The outer arm of a palletizing robot hangs on the elbow and carries the wrist, so each kilogram burdens two drives. Datum: the elbow axis and the arm's middle plane.

- Elbow reducer: seat 34 left, facing left; 250 spigot, 16 M10 on 273.
- Elbow motor: face 75 right; 114.3 spigot, four M12 on 200.
- Wrist shaft: 40 mm, parallel, 1,310 away, fixed in this arm. The wrist's fork is 144 wide inside.
- With the arm steeply down, the wrist motor comes to about 70 above the arm's centreline, 230 short of the wrist shaft.
- Two buffers on the lower arm, 193 from the elbow axis and 72 left, end the swing at 23° and 162° between the arms.
- Three M8 cable clips on the right.
- Loads: 9,310 N m peak at the elbow; 3.4 kN of end thrust from a link 205 left.
- 300 a year, in dust.

Low weight comes first, so the forearm is a hollow aluminium casting, A356 in the T6 condition, with 10 mm walls. In iron the same shape would weigh 2.7 times as much. Sand casting with cores forms hub, beam and stop lugs together.

The beam is deepest at the elbow, where bending is greatest, and tapers to 116 mm at the wrist. Its tip is 136 mm wide over the machined faces, which leaves 4 mm on each side in the fork; the seal sleeves bridge this gap.

The wrist motor would strike the top of the beam, which stands 78 mm above the centreline there. A rounded recess lowers it to 63 mm, and its wall follows on the inside.

Reducer seat and wrist bore are machined in one set-up, so that the axes are parallel. An M10 set screw from above locks the shaft.

CAD program (build123d, mm):

```python
"""Forearm."""

import math
from collections import namedtuple
from functools import cache
from build123d import *

FOREARM = 1310
ELBOW_RANGE = (25, 160)
DRAFT, STOCK = 1.5, 3  # of sand castings
K6 = 0.02
PITCH = {3: 0.5, 4: 0.7, 5: 0.8, 6: 1, 8: 1.25, 10: 1.5, 12: 1.75, 16: 2, 20: 2.5}
Reducer = namedtuple("Reducer", "size od spigot carrier width case flange bore case_bolts carrier_bolts ring planets ratio kg")
REDUCERS = {
    "Turret": Reducer("RV-320C hollow", 440, 386, 340, 125, (12, 111), (40, 85), 110, (414, 16, 12), (270, 12, 16), 180, (110, 46), 35.61, 79.5),
    "Shoulder": Reducer("RV-500N", 325, 280, 250, 137, (12, 112), (48, 92), 64, (303, 16, 12), (200, 12, 16), 160, (68, 53), 191.75, 57.2),  # its input gear, 29 across, passes the bore
    "Elbow": Reducer("RV-380N", 295, 250, 218, 131, (12, 108), (44, 86), 64, (273, 16, 10), (160, 18, 12), 100, (69, 32), 139, 44),
    "Flange": Reducer("RV-42N", 159, 133, 118, 66, (6, 54), (20, 42), 40, (146, 16, 6), (98, 12, 8), 76, (39, 14), 57, 6.3)}  # its carrier's screws hold 2100 N m by friction
Motor = namedtuple("Motor", "rating frame flange length cap spigot spigot_h circle bolt shaft shaft_l tap key sockets kg")
MAIN_MOTOR = Motor("5.5 kW 400 V 17 A 35 N m, 3000 rpm, brake 24 V 72 N m", 180, 20, 295, 45, 114.3, 3.2, 200, 12, 35, 79, 10, (10, 8, 40), (235, 317), 30)
MOTOR_GLAND = (2.2, 1.2)  # wide, deep: for a 1.5 O-ring round each motor's spigot
Pivot = namedtuple("Pivot", "name number bearing seal nut washer tabs mouth cap circle screws grams")
WRIST_PIVOT = Pivot("Wrist", "32008", (40, 68, 19, 14.5), (50, 65, 8), None, 0, None, 68, 104, 86, 4, 270)
TIP_HALF = 68
TIP_R = 58
BUFFER = (50, 30)
ArmStop = namedtuple("ArmStop", "angle radius z block lugs turn")
ELBOW_STOP = ArmStop(140, 193, (-72, -72), (-176, -150, -44), [(-98, 0, 8)] * 2, [a - 180 for a in ELBOW_RANGE])
STOP_BLOCK, OVERRUN = 56, 2
ZERO_PIN = (8, 20, 8)  # across, long, sunk: two on each axis, which a straight edge touches together with the turret ahead, the lower arm upright and the forearm level
ELBOW_SEAT = -120
FORE_WALL, FORE_HUB_R, FORE_HUB, FORE_SIDE, FORE_PAD = 10, 163, (-108, 75), -100, (120, 80, 8, 328, 32)
MOTOR_RECESS_AT, MOTOR_RECESS_D, MOTOR_RECESS_W = (1080, 183), 240, 100  # in the forearm's top: the wrist motor dips into it with the forearm 120 degrees below level


def polar(r, angle):
    return r * math.cos(math.radians(angle)), r * math.sin(math.radians(angle))


def ring_of(circle, count, first=0):
    return [polar(circle / 2, first + 360 * k / count) for k in range(count)]


def facing(way, x=0, y=0, z=0):
    """A plane through a point that looks along a signed axis."""
    normal = Vector(*(int(way[0] + "1") * (way[1] == name) for name in "XYZ"))
    return Plane((x, y, z), x_dir=(0, 1, 0) if way[1] == "X" else (1, 0, 0), z_dir=normal)


def radial(at, angle, radius, z, parting=None):
    """A plane that looks out from an axis; with a parting it lies on a drafted wall, which has this radius there."""
    lean = 0 if parting is None else math.copysign(DRAFT, z - parting)
    return Plane(at * Rot(0, 0, angle) * Pos(radius - (z - (parting or 0)) * math.tan(math.radians(lean)), 0, z) * Rot(0, 90 - lean, 0))


OWN_AXIS = Location()
Holes = namedtuple("Holes", "plane spots d depth thread thread_depth pitch counterbore reamed", defaults=(0, 0, 0, None, False))
Seat = namedtuple("Seat", "plane d depth cored start lead", defaults=(0, -STOCK, 0))  # a round step, from start down to depth; a lead-in marks a fit


def tapped(plane, spots, d, engaged, through=0, pitch=0):
    pitch = pitch or PITCH[d]
    deep = math.ceil(engaged + 2 * pitch)
    return Holes(plane, spots, round(d - pitch + 0.01, 1), through or math.ceil(deep + 2 * pitch), d, deep, pitch)


def bolt_ring(bolts):
    return ring_of(bolts[0], bolts[1], 180 / bolts[1])


def zero_hole(plane):
    return Holes(plane, [(0, 0)], ZERO_PIN[0], ZERO_PIN[2] + 2, reamed=True)


def motor_seats(plane, m, depth=8):
    wide, deep = MOTOR_GLAND
    return [Seat(plane, m.spigot + 2 * wide, deep, round(m.spigot) - 10, 0), Seat(plane, m.spigot, depth, round(m.spigot) - 10, deep, 0.3)]


R1, R2, R3, R4 = REDUCERS.values()
FORE_LEFT, FORE_RIGHT, FORE_SEAT = facing("-Z", z=FORE_HUB[0]), facing("+Z", z=FORE_HUB[1]), facing("-Z", z=ELBOW_SEAT + R3.flange[1])
FORE_SEATS = [Seat(FORE_LEFT, 2 * FORE_HUB_R + 6, 0, R3.od - 6), Seat(FORE_LEFT, R3.od + 3, ELBOW_SEAT + R3.flange[1] - FORE_HUB[0] - 4, R3.od - 6, 0), Seat(FORE_SEAT, R3.od + 3, 0, R3.spigot - 10, -4),
              Seat(FORE_SEAT, R3.spigot, 25, R3.spigot - 10, 0, 1), Seat(facing("-Z", FOREARM, 0, -TIP_HALF), 104, 0, 28), Seat(facing("-Z", FOREARM, 0, -TIP_HALF), WRIST_PIVOT.bearing[0] + 2 * K6, 2 * TIP_HALF + 0.5, 28, 0, 1),
              Seat(FORE_RIGHT, 290, 0, 104), *motor_seats(FORE_RIGHT, MAIN_MOTOR), Seat(facing("+Z", FOREARM, 0, TIP_HALF), 104, 0, 28)]
FORE_CLIPS = [(215, 20, 74), (640, 35, 74), (1080, 22, 70)]
FORE_HOLES = {"case": tapped(FORE_SEAT, bolt_ring(R3.case_bolts), 10, 23),
              "motor": tapped(FORE_RIGHT, ring_of(MAIN_MOTOR.circle, 4, 45), 12, 25),
              "grease": tapped(FORE_RIGHT, [(0, 108), (0, -108)], 10, 9, 56, 1),
              "lock": tapped(facing("+Y", FOREARM, TIP_R, 0), [(0, 0)], 10, 39, 47),
              "eye bolt": tapped(facing("+Y", 50, 160, 14), [(0, 0)], 16, 23), "zero": zero_hole(radial(OWN_AXIS, 105, FORE_HUB_R - 1.5, -96)),
              **{f"clip {k}": tapped(facing("+Z", *at), [(0, 0)], 8, 18, 26) for k, at in enumerate(FORE_CLIPS)},
              "fixture": Holes(facing("+Z", z=75), [(380, 100), (400, -20), (1150, 5)], 9, 30),
              "fixture out": Holes(facing("-Z", z=-100), [(380, -100), (400, 20), (1150, -5)], 9, 56)}


def spin(profile, at=Plane.XY, mode=Mode.ADD):
    """Revolves (radius, height[, corner radius]) points about the plane's normal."""
    revolve(at * (Plane.XZ * outline(profile)), Axis(at.origin, at.z_dir), mode=mode)


def outline(points):
    """A polygon of (x, y[, corner radius]) points."""
    turn = sum(a[0] * b[1] - a[1] * b[0] for a, b in zip(points, [*points[1:], points[0]]))
    with BuildSketch() as sketch:
        Polygon(*[p[:2] for p in points][::1 if turn > 0 else -1], align=None)
        for p in points:
            if len(p) > 2:
                fillet(sketch.vertices().sort_by_distance((p[0], p[1], 0))[0], p[2])
    return sketch.sketch.face()


def belt(circles):
    """The outline drawn taut, anticlockwise, round (x, y, radius) circles; it passes inside those of negative radius."""
    runs = []
    for (x0, y0, r0), (x1, y1, r1) in zip(circles, [*circles[1:], circles[0]]):
        angle = math.degrees(math.atan2(y1 - y0, x1 - x0) - math.acos((r0 - r1) / math.hypot(x1 - x0, y1 - y0)))
        runs.append((Vector(x0, y0) + Vector(polar(r0, angle)), Vector(x1, y1) + Vector(polar(r1, angle))))
    return Face(Wire([e for (a, b), (c, _) in zip(runs, [*runs[1:], runs[0]]) for e in (Edge.make_line(a, b), Edge.make_tangent_arc(b, b - a, c))]))


def disc(x, y, d):
    return Pos(x, y) * Face(Wire.make_circle(d / 2))


def panel(w, h, r, x=0, y=0):
    return outline([(x + a * w / 2, y + b * h / 2, r)[:3 if r else 2] for a, b in ((-1, -1), (1, -1), (1, 1), (-1, 1))])


def prism(face, z0, z1, at=Plane.XY):
    return at * Solid.extrude(Pos(0, 0, z0) * face, (0, 0, z1 - z0))


def drafted(face, z0, z1, edge=0, draft=DRAFT, at=Plane.XY):
    """The face drawn from z0 toward z1, narrowing by the draft, with its far edges rounded."""
    solid = Solid.extrude_taper(face, (0, 0, abs(z1 - z0)), draft)
    if edge:
        solid = solid.fillet(edge, solid.faces().sort_by(Axis.Z)[-1].edges())
    return at * (Pos(0, 0, z0) * (solid if z1 > z0 else solid.mirror(Plane.XY)))


def slab(face, z0, parting, z1, edge=0, at=Plane.XY):
    """A cast wall from z0 to z1, widest at the parting."""
    return drafted(face, parting, z1, edge, at=at).fuse(drafted(face, parting, z0, edge, at=at)).solid()


def barrel(x, y, d, z0, parting, z1, edge=2, at=Plane.XY, mode=Mode.ADD):
    """A cast boss, widest at the parting."""
    lean = math.tan(math.radians(DRAFT))
    spin([(0, z0), (d / 2 - lean * (parting - z0), z0, edge), (d / 2, parting), (d / 2 - lean * (z1 - parting), z1, edge), (0, z1)], Plane(at.location * Pos(x, y)), mode)


def mill_seats(seats):
    for s in seats:
        r = s.d / 2
        mouth = [(r, -s.start - s.lead), (r + s.lead + 0.2, 0.2 - s.start)] if s.lead else [(r, 0.2 - s.start)]
        spin([(0, -s.depth), (r, -s.depth), *mouth, (0, 0.2 - s.start)], s.plane, Mode.SUBTRACT)


def drill(*groups):
    for h in groups:
        steps = [s for s in (h.counterbore, h.thread and (h.thread, h.thread_depth), (h.d, h.depth)) if s]
        tops = [-0.5, *(deep for _, deep in steps)]
        profile = [(0, 0.5), *[p for (d, deep), top in zip(steps, tops) for p in ((d / 2, -top), (d / 2, -deep))], (0, -h.depth - (0 if h.reamed else 0.3 * h.d))]
        tool = Solid.revolve(Plane.XZ * outline(profile), 360, Axis.Z)
        add([h.plane * (Pos(*spot) * tool) for spot in h.spots], mode=Mode.SUBTRACT)


def bore(d, z0, z1, spots=((0, 0),), at=Plane.XY, mode=Mode.SUBTRACT):
    add([prism(disc(x, y, d), z0, z1, at) for x, y in spots], mode=mode)


def blend(builder, radius):
    """Fillets the seam that the last feature made."""
    fillet(builder.edges(Select.NEW), radius)


def stop_lugs(stop, hub):
    for side, turn, lug in zip((1, -1), stop.turn, stop.lugs):
        face = STOP_BLOCK / 2 + BUFFER[1] - abs(lug[1] - stop.block[1]) * math.tan(math.radians(DRAFT))
        ramp = [(hub - 70, face, 6), (stop.radius + 14, face, 6), (stop.radius + 6, face + 28, 14), (*polar(hub - 8, 55), 14), (*polar(hub - 60, 55), 6)]
        add(Rot(0, 0, stop.angle - turn + side * OVERRUN) * slab(outline([(x, side * y, r) for x, y, r in ramp]), *lug, 2))


def box_beam(plan, side, parting, edge):
    """A cast box beam: its plan, drafted from the parting, cut to its side view, with the long edges rounded."""
    heights = [p[1] for p in side]
    beam = (slab(plan, min(heights) - 2, parting, max(heights) + 2) & prism(outline(side), -400, 400, Plane.XZ)).solid()
    lids = [f for f in beam.faces() if abs(f.normal_at().Z) > 0.2]
    return beam.fillet(edge, [e for f in lids for e in f.edges() if sum(e.is_same(k) for g in lids for k in g.edges()) == 1])


def forearm_beam(wall, edge):
    plan = belt([(x, y, r - wall) for x, y, r in [(0, 0, FORE_HUB_R - 3), (470, -860, -800), (FOREARM, 0, TIP_R), (150, -242, 400)]])
    return box_beam(plan, [(-200, wall + FORE_SIDE), (240, wall + FORE_SIDE, 600), (460, wall - 76, 900), (1400, wall - 62), (1400, 62 - wall), (150, 72 - wall, 900), (-200, 72 - wall)], 0, edge)


LEFT_PORTS, RIGHT_PORTS = [(215, 8, 30), (222, -48, 30)], [(520, 30, 56), (900, 15, 56)]  # the forearm's core holes


@cache
def forearm_skin():
    with BuildPart() as skin:
        add(forearm_beam(0, 15))
        spin([(0, FORE_HUB[0] - STOCK), (FORE_HUB_R - 2, FORE_HUB[0] - STOCK), (FORE_HUB_R + 1, 0), (FORE_HUB_R - 0.5, 56, 20), (138, FORE_HUB[1] + STOCK), (0, FORE_HUB[1] + STOCK)])
        blend(skin, 8)
        barrel(FOREARM, 0, 84, -TIP_HALF - STOCK, 0, TIP_HALF + STOCK)
        blend(skin, 3)
        for x, y, z in FORE_CLIPS:
            add(drafted(disc(x, y, 40), z - 12, z, 1, 15))
        add(drafted(panel(*FORE_PAD), -76, FORE_SIDE + 1, 2, 10))
        stop_lugs(ELBOW_STOP, FORE_HUB_R)
    return skin.part


@cache
def forearm_rooms():
    with BuildPart() as room:
        add(forearm_beam(FORE_WALL, 6).split(facing("-X", FOREARM - 48)).split(facing("+X", 100)))
        bore(2 * FORE_HUB_R + 6, -120, 90)
        bore(MOTOR_RECESS_D + 2 * FORE_WALL, -120, 90, [MOTOR_RECESS_AT])
        for ports, ends in ((LEFT_PORTS, (-60, -135)), (RIGHT_PORTS, (40, 110))):
            add([drafted(disc(x, y, d + 2), *ends) for x, y, d in ports])
    with BuildPart() as hub:
        spin([(0, -135), (R3.od / 2 - 3, -135), (R3.od / 2 - 1.5, FORE_HUB[0] - STOCK), (R3.od / 2 - 1.5, -37), (R3.spigot / 2 - STOCK, -37), (R3.spigot / 2 - STOCK, 36, 8), (54, 36), (54, 78), (52, 105), (0, 105)])
    with BuildPart() as tip:
        barrel(FOREARM, 0, 35, -95, 0, 95)
    with BuildPart() as recess:
        barrel(*MOTOR_RECESS_AT, MOTOR_RECESS_D, -MOTOR_RECESS_W / 2, 0, MOTOR_RECESS_W / 2, 5)
    return room.part, hub.part, tip.part, recess.part


@cache
def make_forearm():
    with BuildPart() as arm:
        add(forearm_skin())
        add(forearm_rooms(), mode=Mode.SUBTRACT)
        mill_seats(FORE_SEATS)
        drill(*FORE_HOLES.values())
    return arm.part


result = make_forearm()
```
